Battery testers measure a cell's voltage through a separate pin inside each current contact, and an insulating bush must keep the two apart at three places in each of eight channels: 72,000 bushes a year. All three seats are 4 mm bores in brass. In a probe barrel the bore goes through a 1.5 mm floor under a 7 mm well; a sense socket with a 2.58 mm shank is pressed into the bush, and a wire is soldered to it afterwards. In the plunger above, whose end face comes down to the mouth of that well, a 2.2 mm pin slides through the bush and its collar must stop 2.5 mm inside the plunger's end face. A steel spring, 6.6 mm outside and 5.4 inside, pushes the two bushes apart with up to 10 N and must touch neither brass part at its ends. In the upper contact, reflow soldered to a board, the bush centres a 2.4 mm spring pin below a recess 7 mm wide and 1.2 mm deep.

One shape can serve all three seats, so a single mould makes all 72,000. Soldering decides the material: one bush sits in brass that is reflowed and another holds brass that is heated with an iron, where acetal would melt. PEEK withstands it and is injection moulded.

The sleeve is 4.08 mm across, a 0.08 mm press in the 4 mm bores, with a chamfer 0.4 mm long to start it. Its length of 2.5 mm puts the end just where the sliding pin's collar has to stop. The 2.5 mm bore grips the socket's shank by 0.08 mm, leaves the sliding pin 0.15 mm a side and the spring pin 0.05 mm, of which pressing the bush in takes about 0.04 mm.

The flange is 6.7 mm wide: it covers the whole end of the 6.6 mm spring and still clears the 7 mm well. At 1 mm thick it stays 0.2 mm below the upper contact's face, clear of the board. The spring presses on it with 10 N / 11.3 mm² = 0.9 MPa.

The part in CadQuery (millimetres):

```python
"""Probe bush. One in the plunger's foot, one in the barrel's floor; the spring holds both on their flanges, and carries no current. A third sits in the upper contact."""

import cadquery as cq

PLUNGER_BORE = 4
BUSH_BORE, BUSH_L, BUSH_FLANGE, BUSH_FLANGE_T = 2.5, 2.5, 6.7, 1
PRESS = 0.08


def half_section(*corners):
    """The half section of a round piece, from (diameter, height) corners."""
    return cq.Workplane("XZ").polyline([(d / 2, z) for d, z in corners]).close()


seat = PLUNGER_BORE + PRESS
bush = half_section(
    (BUSH_BORE, -BUSH_L), (seat - 0.4, -BUSH_L), (seat, 0.4 - BUSH_L), (seat, 0),
    (BUSH_FLANGE, 0), (BUSH_FLANGE, BUSH_FLANGE_T), (BUSH_BORE, BUSH_FLANGE_T),
).revolve(360, (0, 0, 0), (0, 1, 0))

result = bush
```
